The hub hangs a soft food gripper from a robot flange, ISO 9409-1-31.5-4-M5, and shares air of −0.5 to +1.0 bar from one hose among four fingers. The finger roots lie 25 mm below the flange face and 29 mm from the axis, 90° apart, leaning 15° outward; each has a 22 mm collar and, measured up from it, a neck of 17.5 mm to 8 mm, a 10.96 mm waist, two lugs at 11 to 13 mm (16 mm across, 5 and 3.6 mm wide) that lock by a quarter turn with 30 N of pull, and a 9.96 mm plug with O-ring to 18 mm. It also takes four steel screw sleeves (7.4 by 14.7 mm, head 9.4 mm), an M4 hose insert (5 by 3 mm) and a central M5 insert below (6 by 5 mm), must weigh under 50 g, and is needed 300 times a year.

Four tilted sockets with curved lug tracks and crossing air ways suit neither a mould at 300 a year nor a mill. In aluminium the hub would weigh over 100 g. I sinter it in PA12, seal it, and cut only the fits: flange, spigot, dowel holes, sleeve seats, port, and the 11 and 10 mm bores that guide waist and plug.

Each track climbs a ramp, passes a 0.4 mm crest and drops into a seat with a stop. At 30 N the two seats bear under 2 MPa. The ways in differ in width, so a finger fits one way round. An 18.2 mm pocket clears the neck.

The screw pattern is turned 15° off the diagonals, so the straight 3 mm inlet passes the nearest sleeve seat with 1.45 mm of wall. Four 3.2 mm channels cross in the middle and open into the sockets, so no powder stays trapped. The sleeve seats open downward at 9.8 mm for the screw heads.

CAD program (FreeCAD, mm):

```python
"""Hub. The origin is in the middle of the plate's top face, 2.2 mm below the flange face; z points up to the robot."""

import FreeCAD as App
import Part
from FreeCAD import Vector
import math

FINGERS = 4
CONE = 75
TILT = 90 - CONE
ROOT_R, ROOT_DROP = 29, 22.8
HUB_H, HUB_FLATS, HUB_LEVEL = 17.5, 47, 29
TOP_EDGE_R, BLEND_R = 1, 1.5
SOCKET_W, SOCKET_CORNER_R, SOCKET_L = 22, 2.5, 30
BADGE, BADGE_R, BADGE_AT, BADGE_DEPTH, BADGE_BEVEL = 5, 1, 4.9, 0.3, 0.25
BAR_W, BAR_H, BARS_AT = 1.7, 0.4, (2.9, 6.7)
BAR_L = 10
BOSS_D, BOSS_H, BOSS_BLEND_R = 40, 2.2, 1.8
SPIGOT_D, SPIGOT_H, SPIGOT_CHAMFER = 20, 1.8, 0.4
BOLT_CIRCLE, BOLTS, BOLT_ANGLE = 31.5, 4, 30
DOWEL_D, DOWEL_DEPTH, DOWELS, DOWEL_ANGLE = 5, 4, 2, BOLT_ANGLE - 45
SLEEVE_SEAT_D, SLEEVE_FLOOR, HEAD_ROOM_D = 7.5, 12.5, 9.8
LEAD_IN = 0.3
PORT_ANGLE, PORT_DROP, PORT_D = 225, 8, 5
PORT_L = 3
CHANNEL_D, CHANNEL_DROP, JUNCTION_D = 3.2, 4.9, 5
INLET_D, INLET_START, INLET_END = 3, 21, 12.5  # from the tool axis, at the port and at the front channel
ACCESSORY_D = 6
ACCESSORY_L = 5
MELT_ROOM_D, MELT_ROOM = 5.2, 1.5  # behind that insert's shoulder
SHOULDER_TOP = 8
POCKET_D, POCKET_MOUTH = 18.2, 1.1
GUIDE_D, SEAL_D, GUIDE_PLAY, GUIDE_LEAD = 11, 10, 0.04, 0.4  # reamed in line; they guide the finger root's waist and plug
WAIST_D = GUIDE_D - GUIDE_PLAY
LUG_D, LUG_FROM, LUG_TO, LUG_ROOT_R = 16, 11, 13, 1.7
LUGS = ((180, 5), (0, 3.6))  # direction and width: unequal, so a finger goes in only one way round
WAY_IN_W, ROOT_ROOM_D = 7.2, 12  # room for the lugs' roots, on their way in and over the ledge
RAMP_L, RAMP_FOOT = 3, 1.2  # from below the seat up to the crest; it draws the collar against the rim
DETENT_H, DETENT_RAMP = 0.4, 1.1  # past the crest the lugs drop into their seats; they climb out at 20 degrees
PRINT_PLAY, SEAT_PLAY, END_PLAY, LOCK_TURN = 0.3, 0.15, 0.8, 90
SEAL_TOP, SEAL_MOUTH_D, SEAL_LEAD, DRILL_POINT = 18.6, 10.8, 0.7, 118
ORIGIN, Z = Vector(0, 0, 0), Vector(0, 0, 1)


def at(angle, x, z, tilt=0):
    """A place at x and z, tilted about y, then turned round the tool axis."""
    turn = App.Placement(ORIGIN, App.Rotation(Z, angle))
    return turn * App.Placement(Vector(x, 0, z), App.Rotation(Vector(0, 1, 0), tilt))


SOCKETS = [at(k * 360 / FINGERS, ROOT_R, -ROOT_DROP, -TILT) for k in range(FINGERS)]
BOLT_PLACES = [at(BOLT_ANGLE + k * 360 / BOLTS, BOLT_CIRCLE / 2, 0) for k in range(BOLTS)]
DOWEL_PLACES = [at(DOWEL_ANGLE + k * 360 / DOWELS, BOLT_CIRCLE / 2, BOSS_H) for k in range(DOWELS)]
PORT = at(PORT_ANGLE, HUB_FLATS / 2, -PORT_DROP, 90)


def placed(shape, places):
    """A copy of the shape at each place."""
    return [shape.transformed(place.toMatrix()) for place in places]


def polygon(*points):
    """A face in the YZ plane."""
    corners = [Vector(0, y, z) for y, z in points]
    return Part.Face(Part.makePolygon(corners + corners[:1]))


def revolved(*points):
    """A turned solid from its radii and heights."""
    return polygon(*points).revolve(ORIGIN, Z, 360)


def drill_point(d):
    """From a drill's tip to its full diameter."""
    return d / 2 / math.tan(math.radians(DRILL_POINT / 2))


def d_section(outer, inner, width, corner):
    """The D outline of socket and collar: flat toward the centre, round outside."""
    half = width / 2
    bend = corner * (1 - math.cos(math.radians(45)))
    a, b = Vector(outer - half, half, 0), Vector(inner + corner, half, 0)
    c, d = Vector(inner, half - corner, 0), Vector(inner, corner - half, 0)
    e, f = Vector(inner + corner, -half, 0), Vector(outer - half, -half, 0)
    edges = [
        Part.LineSegment(a, b).toShape(),
        Part.Arc(b, Vector(inner + bend, half - bend, 0), c).toShape(),
        Part.LineSegment(c, d).toShape(),
        Part.Arc(d, Vector(inner + bend, bend - half, 0), e).toShape(),
        Part.LineSegment(e, f).toShape(),
        Part.Arc(f, Vector(outer, 0, 0), a).toShape(),
    ]
    return Part.Face(Part.Wire(edges))


def lug_prism(height, play=0):
    """The bayonet's two lugs on their waist."""
    waist_r = WAIST_D / 2 + play
    lugs = [
        Part.makeBox(LUG_D, width + 2 * play, height, Vector(0, -width / 2 - play, 0)).rotated(ORIGIN, Z, direction)
        for direction, width in LUGS
    ]
    prism = Part.makeCylinder(waist_r, height).multiFuse(lugs).removeSplitter()
    roots = []
    for edge in prism.Edges:
        middle = edge.CenterOfMass
        if abs(math.hypot(middle.x, middle.y) - waist_r) < 0.01 and abs(middle.y) > 1:
            roots.append(edge)
    return prism.makeFillet(LUG_ROOT_R - play, roots)


def bayonet_track():
    """Each lug's way round: up a ramp, over a crest and down into a seat that ends in a stop"""
    foot, crest, roof = LUG_FROM - RAMP_FOOT, LUG_FROM + DETENT_H, LUG_TO + END_PLAY
    outward = Vector(LUG_D, 0, 0)
    track = []
    for direction, width in LUGS:
        edge, flank = width / 2 + PRINT_PLAY, width / 2 + SEAT_PLAY
        ramp = polygon((0, foot), (edge, foot), (edge + RAMP_L, crest), (0, crest)).extrude(outward)
        turn = Part.makeBox(LUG_D, LUG_D, roof - crest, Vector(0, 0, crest))
        seat = polygon((-flank - DETENT_RAMP, crest), (-flank, LUG_FROM), (flank, LUG_FROM), (flank, roof), (-flank, roof),
                       (-flank, crest)).extrude(outward)
        track += [
            ramp.rotated(ORIGIN, Z, direction - LOCK_TURN),
            turn.rotated(ORIGIN, Z, direction - LOCK_TURN),
            seat.rotated(ORIGIN, Z, direction),
        ]
    return track


def socket_room():
    """All that is hollow in one socket: pocket, guide, bayonet track and seal bore"""
    pocket_r, guide_r, seal_r, root_r = POCKET_D / 2, GUIDE_D / 2, SEAL_D / 2, ROOT_ROOM_D / 2
    ledge, roof = SHOULDER_TOP + END_PLAY, LUG_TO + END_PLAY
    room = revolved((0, 0), (pocket_r + POCKET_MOUTH, 0), (pocket_r, POCKET_MOUTH), (pocket_r, ledge),
                    (guide_r + GUIDE_LEAD, ledge), (guide_r, ledge + GUIDE_LEAD), (guide_r, LUG_FROM),
                    (root_r, LUG_FROM), (root_r, roof), (SEAL_MOUTH_D / 2, roof), (seal_r, roof + SEAL_LEAD),
                    (seal_r, SEAL_TOP), (0, SEAL_TOP + drill_point(SEAL_D)))
    # The lugs enter a quarter turn back
    way_in = lug_prism(roof - ledge, PRINT_PLAY)
    way_in = way_in.common(Part.makeBox(2 * LUG_D, WAY_IN_W, roof - ledge, Vector(-LUG_D, -WAY_IN_W / 2, 0)))
    way_in = way_in.rotated(ORIGIN, Z, -LOCK_TURN).translated(Vector(0, 0, ledge))
    bayonet = way_in.multiFuse(bayonet_track()).removeSplitter()
    # The cylinder's seam lies between the two tracks
    bayonet = bayonet.common(Part.makeCylinder(LUG_D / 2 + PRINT_PLAY, SOCKET_L).rotated(ORIGIN, Z, 45))
    return room.fuse(bayonet).removeSplitter()


def badge_recess():
    """The shallow rounded square on a socket's outer side."""
    recess = Part.makeBox(SOCKET_W, BADGE, BADGE, Vector(0, -BADGE / 2, BADGE_AT - BADGE / 2))
    recess = recess.makeFillet(BADGE_R, [e for e in recess.Edges if e.BoundBox.XLength > 1])
    return recess.cut(Part.makeCylinder(SOCKET_W / 2 - BADGE_DEPTH, SOCKET_L).rotated(ORIGIN, Z, 180))


half = SOCKET_W / 2
above = Part.makeBox(100, 100, 50, Vector(-50, -50, 0))
below = Part.makeBox(100, 100, 50, Vector(-50, -50, -50))

# Plate, with a facet underneath square to each finger
hub = Part.makeBox(HUB_FLATS, HUB_FLATS, HUB_H, Vector(-HUB_FLATS / 2, -HUB_FLATS / 2, -HUB_H)).rotated(ORIGIN, Z, 45)
for k in range(FINGERS):
    facet = at(k * 360 / FINGERS, HUB_LEVEL / 2, -HUB_H, -TILT)
    hub = hub.cut(below.transformed(facet.toMatrix()))

# Sockets, blended into the plate
socket = d_section(half, -half, SOCKET_W, SOCKET_CORNER_R).extrude(Vector(0, 0, SOCKET_L))
hub = hub.multiFuse([s.cut(above) for s in placed(socket, SOCKETS)]).removeSplitter()
hub = hub.makeFillet(BLEND_R, [e for e in hub.Edges if e.BoundBox.XLength < 0.01 and e.BoundBox.YLength < 0.01])
hub = hub.makeFillet(TOP_EDGE_R, max(hub.Faces, key=lambda face: face.CenterOfMass.z).Edges)

# A bevelled recess outside each socket, two raised bars inside
hub = hub.cut(placed(badge_recess(), SOCKETS))
rims = [e for face in hub.Faces for wire in face.Wires if not wire.isSame(face.OuterWire) for e in wire.Edges]
hub = hub.makeChamfer(BADGE_BEVEL, rims)
for z in BARS_AT:
    bar = Part.makeBox(2 * BAR_H, BAR_L, BAR_W, Vector(-half - BAR_H, -BAR_L / 2, z - BAR_W / 2))
    hub = hub.multiFuse(placed(bar, SOCKETS))

# Flange boss and spigot
hub = hub.fuse(Part.makeCylinder(BOSS_D / 2, BOSS_H))
boss_foot = [e for e in hub.Edges if type(e.Curve) == Part.Circle
             and abs(e.Curve.Radius - BOSS_D / 2) < 0.01 and abs(e.CenterOfMass.z) < 0.01]
hub = hub.makeFillet(BOSS_BLEND_R, boss_foot)
spigot_r, spigot_top = SPIGOT_D / 2, BOSS_H + SPIGOT_H
hub = hub.fuse(revolved((0, 0), (spigot_r, 0), (spigot_r, spigot_top - SPIGOT_CHAMFER),
                        (spigot_r - SPIGOT_CHAMFER, spigot_top), (0, spigot_top)))
dowel_hole = revolved((0, 0), (DOWEL_D / 2 + LEAD_IN, 0), (DOWEL_D / 2, -LEAD_IN), (DOWEL_D / 2, -DOWEL_DEPTH),
                      (0, -DOWEL_DEPTH))
hub = hub.cut(placed(dowel_hole, DOWEL_PLACES))

# Sleeve seats, with a straight way for the screw heads past the sockets' inner corners
seat_r, head_r = SLEEVE_SEAT_D / 2, HEAD_ROOM_D / 2
sleeve_seat = revolved((0, SOCKET_L - SLEEVE_FLOOR), (seat_r, SOCKET_L - SLEEVE_FLOOR), (seat_r, LEAD_IN - SLEEVE_FLOOR),
                       (seat_r + LEAD_IN, -SLEEVE_FLOOR), (head_r, -SLEEVE_FLOOR), (head_r, -SLEEVE_FLOOR - SOCKET_L),
                       (0, -SLEEVE_FLOOR - SOCKET_L))
hub = hub.cut(placed(sleeve_seat, BOLT_PLACES))
hub = hub.cut(placed(socket_room(), SOCKETS))

# Port: the insert stops on the cone that the drill leaves
port = revolved((0, PORT_L), (PORT_D / 2, PORT_L), (PORT_D / 2, -PORT_L), (0, -PORT_L - drill_point(PORT_D)))
hub = hub.cut(port.transformed(PORT.toMatrix()))

# Air: a straight inlet beside the screw, and four straight channels; none ends blind, so the powder blows out
start = at(PORT_ANGLE, INLET_START, -PORT_DROP).Base
inlet = Vector(0, -INLET_END, -CHANNEL_DROP) - start
hub = hub.cut(Part.makeCylinder(INLET_D / 2, inlet.Length, start, inlet))
hub = hub.cut(Part.makeSphere(JUNCTION_D / 2, Vector(0, 0, -CHANNEL_DROP)).rotated(ORIGIN, Z, 45))
channel = Part.makeCylinder(CHANNEL_D / 2, ROOT_R - SEAL_TOP * math.sin(math.radians(TILT)))
for tool in placed(channel, [at(k * 360 / FINGERS, 1, -CHANNEL_DROP, 90) for k in range(FINGERS)]):
    hub = hub.cut(tool)

# Seat of the accessory insert, with a shoulder
accessory_r, melt_r = ACCESSORY_D / 2, MELT_ROOM_D / 2
accessory_seat = revolved((0, 0), (accessory_r + LEAD_IN, 0), (accessory_r, LEAD_IN), (accessory_r, ACCESSORY_L),
                          (melt_r, ACCESSORY_L), (melt_r, ACCESSORY_L + MELT_ROOM), (0, ACCESSORY_L + MELT_ROOM))
hub = hub.cut(accessory_seat.translated(Vector(0, 0, -HUB_H)))

result = hub
Part.show(result)
```
